A plug-in fan unit has a long open-topped steel case that also serves as its air duct. Design what closes the top.

Datum: middle of the case's front opening; y runs inward, z up.

- Case: 70.2 wide outside, 1 mm sheet, sides ending at z = 31.1, length 460.
- Its sides have rivet holes at y = 130 and 434, z = 23.4.
- A moulded front piece fills the case to y = 36, with its top at z = 30.0 and its sides 0.1 from the case.
- Foam pads line the case's sides from y = 37.5 to 49.5 and press on the fan.
- The fan's top is at z = 30.

The unit slides in a bay with little room, so nothing may stand above z = 31.1 or outside the case. The load is fan pressure, about 1,200 Pa at most, and handling. 16,000 a year.

The closure must lie flush, seal the duct reasonably and leave the front end free. I use 1 mm galvanised steel, like the case it is riveted to. At 16,000 a year a progressive die pays.

The lid is a shallow channel, 68.2 wide, which fits between the case's sides with its top at z = 31.1. Flanges 13 deep overlap the sides from within, which closes the seam and takes two countersunk rivets each side. Nothing stands out to catch in the bay.

The flanges begin at y = 51, behind the foam pads. Ahead of that there is no room for them beside the front piece, so only a flat tongue, 61.2 wide, runs on over the fan and the front piece, 0.1 above it.

At 1,200 Pa the whole top, 0.068 x 0.46 m, is pushed up with 38 N, about 9 N a rivet.

The part in CadQuery (millimetres):

```python
"""Front fan lid."""

import cadquery as cq

T_UNIT = 1.0
FLANGE = 13
SIDES = (-1, 1)
RIVET_HOLE = 3.1
RIVET_SINK = 4.5
RIVET_EDGE = 7.7
FAN_SEAT = 36
CASE_W, CASE_H = 70.2, 62.2
CASE_L = 464


def channel(half, top, rim, start, end, t):
    """A U of outer width 2 x half, with an inside radius of one thickness; its flanges end at rim."""
    outer = (
        cq.Workplane("XY", origin=(0, start, rim))
        .box(2 * half, end - start, top - rim, centered=(True, False, False))
        .edges("|Y and >Z")
        .fillet(2 * t)
    )
    inner = (
        cq.Workplane("XY", origin=(0, start, rim))
        .box(2 * (half - t), end - start, top - t - rim, centered=(True, False, False))
        .edges("|Y and >Z")
        .fillet(t)
    )
    return outer.cut(inner)


w, z = CASE_W / 2 - T_UNIT, CASE_H / 2

lid = channel(w, z, z - FLANGE, FAN_SEAT + 15, CASE_L - 4, T_UNIT)
tongue = cq.Workplane("XY", origin=(0, 0, z - T_UNIT)).box(
    2 * (w - 3.5), FAN_SEAT + 15, T_UNIT, centered=(True, False, False)
)
lid = lid.union(tongue)

# Rivet holes, countersunk on the inner faces of the flanges
for s in SIDES:
    flange = cq.Plane(
        origin=(s * (w - T_UNIT), 0, z - RIVET_EDGE), xDir=(0, 1, 0), normal=(-s, 0, 0)
    )
    lid = (
        lid.copyWorkplane(cq.Workplane(flange))
        .pushPoints([(130, 0), (CASE_L - 30, 0)])
        .cskHole(RIVET_HOLE, RIVET_SINK, 90, depth=2 * T_UNIT)
    )

result = lid
```
